Where the foot frame of an ankle exoskeleton hinges beside the toes, an anodised aluminium plate turns on a steel pin. It needs a bearing surface.

The plate is 4 mm thick with a reamed 8 mm hole. The pin's shoulder is 5.98 mm in diameter and 6 mm long, between an aluminium fitting and the pin's own head. The plate's inner face lies 1.7 mm from that fitting, and the two must not rub.

Each joint carries about 440 N and swings up to 35 degrees at every step, for a million steps. It is close to the floor, so expect dust, and nobody will oil it often. The fitting offers a flat face at least 12 mm across round the pin. Eighty are needed a year.

Slow swinging under a modest load suits a plain bush. Over the 6 mm pin and 5.5 mm of length, 440 N is only 13 MPa, which phosphor bronze takes with little lubrication.

A flange on the inner side, 11 mm across and 1.5 thick, keeps the plate off the fitting and leaves 0.2 mm of play there. The outside is 8.04 mm, a press fit in the plate, with a small taper to start it.

Pressing closes the bore by about 0.02 mm. I therefore ream it to 6.03, which leaves some 0.03 mm of clearance on the pin. Bore, outside and flange are turned in one chucking, so they run true to each other.

The part in FreeCAD (millimetres):

```python
"""Toe bush."""

import FreeCAD as App
import Part
from FreeCAD import Vector

LEAD_IN = 0.3
FOOT_PLATE = 4
BUSH_BORE = 6.03
BUSH_D, BUSH_PRESS, BUSH_FLANGE_D, BUSH_FLANGE_T = 8, 0.04, 11, 1.5


def profile(points):
    """A half section (radius, height) to revolve about Z."""
    corners = [Vector(radius, 0, height) for radius, height in points]
    return Part.Face(Part.makePolygon(corners + corners[:1]))


outside, bore = (BUSH_D + BUSH_PRESS) / 2, BUSH_BORE / 2
section = profile([(bore, -BUSH_FLANGE_T), (BUSH_FLANGE_D / 2, -BUSH_FLANGE_T), (BUSH_FLANGE_D / 2, 0), (outside, 0), (outside, FOOT_PLATE - LEAD_IN),
                   (outside - LEAD_IN / 2, FOOT_PLATE), (bore, FOOT_PLATE)])
bush = section.revolve(Vector(0, 0, 0), Vector(0, 0, 1), 360)

result = bush
Part.show(result)
```
